Needed: a cover for the power terminals on top of a motor, IP65, 30,000 a year. The datum is the motor's flat top, on its centre line, at the front edge of the cover's gasket.

The flat is 35 mm wide. The gasket is 1.2 mm thick and works at 0.9; it reaches back to 30.5, its opening ends at 24.8, and it has a 4.7 mm hole round each screw. A seam between two body parts crosses at 27.5, and the seal must close ahead of it. M2.5 x 10 screws enter blind threads in the motor, 4 mm deep, 13.5 either side at 11, with heads 5 mm across and 2.1 high.

A cable leaves forward on the centre line, 6 mm above the flat, in a rubber bush for an 8 mm hole and a 1.8 mm wall. Inside, a cable support 15.8 mm wide begins at 3.65 and rises to 10.3 above the flat; terminals behind it rise to 8.8, up to 13.3 aside. The cover may rise 20 mm above the flat.

I mould it in glass-filled, flame-retardant PBT with 1.8 mm walls, 1.5 mm round the screw slots. It is 35 mm wide, to use the whole flat, and 11.7 mm high, so the roof clears the cable support by 0.5 mm. Flanks and rear slope inward and release from the mould.

The seal needs most thought. A cross rib, 1.2 mm wide and centred at 26.3 mm, presses on the gasket just ahead of the seam. Behind it the rim is relieved by 0.3 mm and only touches the rubber. The squeezed area then ends near 27 mm, and the screws at 11 mm stand close to its middle.

Collars 4.6 mm across and 0.9 mm long surround the screws and meet the motor's top, so tightening cannot crush the gasket. The heads sit 5.8 mm above the rim, in slots 5.6 mm wide that run out to the sides. A slide in the mould forms the 8 mm cable hole.

The model, in FreeCAD:

```python
"""Power hood. z = 0 is its rim, 0.9 mm above the motor's flat; y runs to the rear from the gasket's front edge."""

import math
import FreeCAD as App
import Part
from FreeCAD import Vector

SIDE = 60
GASKET = 1.2  # free thickness, 50 Shore A
GASKET_SET = 0.9
STOP_COLLAR = 4.6  # round a screw, through the gasket, to set its squeeze
MOULD_DRAFT = 0.75
COVER_DRAFT = 1
HOOD_WALL = 1.8
HOOD_EDGE_R = 0.5
BUSH_HOLE = 8
POWER_HOOD = (35, 30.5, 11.7)
POWER_EAVE = 5.3
POWER_ROOF = (29, 0.6, 23)  # width, front and rear edge
POWER_CABLE_Z = 5.1
POWER_SCREW = (13.5, 11, 5.8)  # x, y, seat
POWER_NOTCH = 5.6
POWER_LAND = 7.4  # of the gasket round each screw
POWER_RIB = (26.3, 1.2)  # place and width; it seals ahead of the seam between the motor's two body parts
POWER_SEAL_END = POWER_RIB[0] + POWER_RIB[1] / 2


def tan(angle):
    return math.tan(math.radians(angle))


def outline(points, inset=0.0):
    """The corners (u, v) of a convex clockwise outline, moved inwards by inset."""
    corners = [Vector(u, v, 0) for u, v in points]
    moved = []
    for i, corner in enumerate(corners):
        following = corners[(i + 1) % len(corners)]
        n1 = (corner - corners[i - 1]).normalize().cross(Vector(0, 0, 1))
        n2 = (following - corner).normalize().cross(Vector(0, 0, 1))
        moved.append(corner + (n1 + n2) * (inset / (1 + n1.dot(n2))))
    return [(p.x, p.y) for p in moved]


def hood_body(across, along, inset=0.0):
    """What lies inside a hood's front view (x, z) and its side view (y, z), less a wall of inset; the underside stays open."""
    views = []
    for points in (across, along):
        points = [(points[0][0], -2 * HOOD_WALL), *points, (points[-1][0], -2 * HOOD_WALL)]
        views.append(outline(points, inset))
    front = [Vector(u, -SIDE, v) for u, v in views[0]]
    side = [Vector(-SIDE, u, v) for u, v in views[1]]
    body = Part.Face(Part.makePolygon(front + front[:1])).extrude(Vector(0, 2 * SIDE, 0))
    body = body.common(Part.Face(Part.makePolygon(side + side[:1])).extrude(Vector(2 * SIDE, 0, 0)))
    body = body.common(Part.makeBox(2 * SIDE, 2 * SIDE, SIDE, Vector(-SIDE, -SIDE, 0)))
    body = body.removeSplitter().Solids[0]
    return body.makeFillet(HOOD_EDGE_R, [e for e in body.Edges if e.CenterOfMass.z > 0.01])


def hood_front(wide, eave, roof, high):
    lean = eave * tan(1.5)
    return [(-wide / 2, -0.5), (lean - wide / 2, eave), (-roof / 2, high), (roof / 2, high), (wide / 2 - lean, eave), (wide / 2, -0.5)]


POWER_VIEWS = (hood_front(POWER_HOOD[0], POWER_EAVE, POWER_ROOF[0], POWER_HOOD[2]),
               [(0, -0.5), (POWER_ROOF[1], POWER_HOOD[2]), (POWER_ROOF[2], POWER_HOOD[2]), (POWER_HOOD[1] - 0.15, POWER_EAVE + 1), (POWER_HOOD[1], -0.5)])
POWER_EXIT = Vector(0, POWER_ROOF[1] / 2, POWER_CABLE_Z)


def slot_wire(x1, x2, y, z, r):
    """A slot's outline round the centres x1 < x2."""
    return Part.Wire([
        Part.LineSegment(Vector(x1, y - r, z), Vector(x2, y - r, z)).toShape(),
        Part.Arc(Vector(x2, y - r, z), Vector(x2 + r, y, z), Vector(x2, y + r, z)).toShape(),
        Part.LineSegment(Vector(x2, y + r, z), Vector(x1, y + r, z)).toShape(),
        Part.Arc(Vector(x1, y + r, z), Vector(x1 - r, y, z), Vector(x1, y - r, z)).toShape(),
    ])


def outward_slots(x, y, z, wide):
    """Two slots that run from the screws at -x and x out to the sides, and widen upwards with the draft."""
    high = POWER_HOOD[2]
    slots = []
    for x1, x2 in ((-x - 8, -x), (x, x + 8)):
        low_wire = slot_wire(x1, x2, y, z, wide / 2)
        high_wire = slot_wire(x1, x2, y, z + high, wide / 2 + high * tan(COVER_DRAFT))
        slots.append(Part.makeLoft([low_wire, high_wire], True, True))
    return slots


def power_rib():
    """The rib across the hood, thicker towards the roof."""
    wires = []
    for z in (0, POWER_HOOD[2]):
        u = POWER_HOOD[0] / 2 + z * tan(MOULD_DRAFT)
        v = POWER_RIB[1] / 2 + z * tan(MOULD_DRAFT)
        corners = [(-u, -v), (u, -v), (u, v), (-u, v), (-u, -v)]
        wires.append(Part.makePolygon([Vector(a, POWER_RIB[0] + b, z) for a, b in corners]))
    return Part.makeLoft(wires, True, True)


def power_hood_relief():
    """Behind its rib the hood only touches the gasket, so that the screws stand in the middle of the seal."""
    return Part.makeBox(POWER_HOOD[0], POWER_HOOD[1] - POWER_SEAL_END, GASKET - GASKET_SET,
                        Vector(-POWER_HOOD[0] / 2, POWER_SEAL_END, 0))


x, y, seat = POWER_SCREW
room = hood_body(*POWER_VIEWS, HOOD_WALL)
for z, wide in ((0, POWER_LAND), (seat - HOOD_WALL, POWER_NOTCH + 3)):
    for slot in outward_slots(x, y, z, wide):
        room = room.cut(slot)
room = room.cut(power_rib()).removeSplitter()

hood = hood_body(*POWER_VIEWS)
hood = hood.cut(room)
hood = hood.cut(power_hood_relief())
for slot in outward_slots(x, y, seat, POWER_NOTCH):
    hood = hood.cut(slot)
for sx in (-x, x):
    hood = hood.fuse(Part.makeCylinder(STOP_COLLAR / 2, GASKET_SET, Vector(sx, y, -GASKET_SET)))
    hood = hood.cut(Part.makeCylinder(2.8 / 2, GASKET_SET, Vector(sx, y, -GASKET_SET)))
    hood = hood.cut(Part.makeCone(2.8 / 2, 2.8 / 2 + seat * tan(MOULD_DRAFT), seat, Vector(sx, y, 0)))
hood = hood.cut(Part.makeCylinder(BUSH_HOLE / 2, 3 * HOOD_WALL, POWER_EXIT - Vector(0, 1.5 * HOOD_WALL, 0), Vector(0, 1, 0)))

result = hood.removeSplitter()
Part.show(result)
```
